Water spun out of compressed air gathers in this bowl, and the user must see how much is there.

All depths are below the seat in the regulator body above. The body has an M36 x 1.5 internal thread down to 8.5 mm, and an O-ring, 29 x 1.5 mm, must seal against the seat. A swirl vane 27.4 mm across and a baffle hang inside, the baffle down to 32.5 mm. Below it we want room for at least 10 cm³ of water.

A drain valve goes through the floor. It has an M8 shank, a 12 mm flange inside, an O-ring of 8 x 1.2 mm under that flange, and a nut outside. The floor may be up to 3 mm thick.

Pressure is 4 bar. Only air and water touch the piece, and it is screwed on by hand. 50,000 a year.

Clear and tough at 4 bar points to polycarbonate, injection moulded with its thread. The bore is 28.4 mm, half a millimetre clear of the vane all round, and the wall is 2.4 mm. Hoop stress there is 0.4 x 14.2 / 2.4 = 2.4 MPa.

The O-ring lies in a step 1.15 mm deep, which squeezes it by 23%. The lip that backs it is only about 1 mm thick at the thread's root, and sees about 6 MPa. The lip seats on the body, so hand force cannot crush the ring.

At 63.5 mm long, the bowl holds about 15 cm³ below the baffle. The floor is 2.5 mm thick, with a recess 0.95 mm deep for the drain's O-ring.

Two splits in the mould form the thread. Flats 34.3 mm apart keep their seam out of it. Eight outside ribs give the hand a grip.

CAD program (CadQuery, mm):

```python
"""Bowl. z runs up from the axis of the regulator's ports, so the seat in the body is at z = -15.5."""

from math import ceil, floor, radians, tan
import cadquery as cq

M36F = (36, 1.5)
THREAD_DEPTH, THREAD_PLAY, THREAD_DRAW = 0.54, 0.1, 0.04  # in pitches; a moulded thread is smaller by its play, and drawn against its loaded flank
REG_D = 40
REG_BOTTOM = -24
BOWL_Z = -15.5
BOWL_D, BOWL_BORE, BOWL_END, BOWL_FLOOR, BOWL_RIBS, BOWL_RIB_Z, BOWL_RING, BOWL_STEP, BOWL_FLATS = 33.2, 28.4, -79, 2.5, 8, -37.5, (29, 1.5), 1.15, 34.3
DRAIN_RECESS = 0.95
DRAIN_Z = BOWL_END + BOWL_FLOOR


def slope(angle):
    return tan(radians(angle))


def outline(corners):
    """A sketch through corners (u, v) or (u, v, radius)."""
    sketch = cq.Sketch().polygon([c[:2] for c in corners + corners[:1]])
    for u, v, *radius in corners:
        if radius:
            sketch = sketch.vertices(cq.selectors.NearestToPointSelector((u, v, 0))).fillet(radius[0]).reset()
    return sketch


def turned(corners):
    """A piece that is one revolve of (radius, z) corners."""
    return cq.Workplane("XZ").placeSketch(outline(corners)).revolve(360, (0, 0, 0), (0, 1, 0))


def wound(section, pitch):
    """A section of (radius, z) corners, swept up one turn of a right-hand helix."""
    helix = cq.Wire.makeHelix(pitch, pitch, section[0][0])
    return cq.Workplane("XZ").polyline(section).close().sweep(helix, isFrenet=True, transition="transformed")


def groove_section(r, pitch):
    """The groove of an ISO thread whose crest lies at r."""
    root, half, flank = r - THREAD_DEPTH * pitch, pitch / 8, (THREAD_DEPTH * pitch + 0.05) * slope(30)
    return [(root, -half), (r + 0.05, -half - flank), (r + 0.05, half + flank), (root, half)]


def threaded(thread, z0, z1, load=0):
    """A threaded plug: a moulded thread that is loaded upward (1) or downward (-1), or with no load the room that it screws into."""
    d, pitch = thread
    r, end = d / 2 - abs(load) * THREAD_PLAY * pitch, 0.6 * pitch
    turn = wound(groove_section(r, pitch), pitch)
    plug = turned([(0, z0), (r - end, z0), (r, z0 + end), (r, z1 - end), (r - end, z1), (0, z1)])
    for k in range(floor(z0 / pitch) - 1, ceil(z1 / pitch) + 1):
        plug = plug.cut(turn.translate((0, 0, (k + load * THREAD_DRAW) * pitch)))
    return plug


BOWL_COLLAR_Z = REG_BOTTOM - 0.5  # the ribs end clear of the body


def bowl_room():
    """The O-ring lies inside a lip, which backs it and seats on the body."""
    bore, lip = BOWL_BORE / 2, BOWL_RING[0] / 2 + BOWL_RING[1]
    return turned([(0, BOWL_END), (4.05, BOWL_END), (4.1, DRAIN_Z - DRAIN_RECESS), (5.45, DRAIN_Z - DRAIN_RECESS), (5.5, DRAIN_Z), (7.5, DRAIN_Z, 3), (bore - 1, BOWL_END + 5.6, 3.6),
                   (bore, BOWL_Z - BOWL_STEP), (lip - 0.03, BOWL_Z - BOWL_STEP), (lip, BOWL_Z), (0, BOWL_Z)])


r = BOWL_D / 2
ribs = (
    cq.Workplane("XY", origin=(0, 0, BOWL_COLLAR_Z))
    .polarArray(r, 0, 360, BOWL_RIBS)
    .rect(2, 3.4)
    .extrude(BOWL_RIB_Z - BOWL_COLLAR_Z, taper=0.8)
)

result = (
    threaded(M36F, BOWL_COLLAR_Z, BOWL_Z, -1)
    .intersect(cq.Workplane("XY").box(REG_D, BOWL_FLATS, -4 * BOWL_COLLAR_Z))  # flats keep the mould's seam out of the thread
    .union(turned([(0, BOWL_COLLAR_Z), (r, BOWL_COLLAR_Z), (r - 0.55, BOWL_END + 4, 6), (8, BOWL_END, 6), (0, BOWL_END)]))
    .union(ribs)
    .cut(bowl_room())
)
```
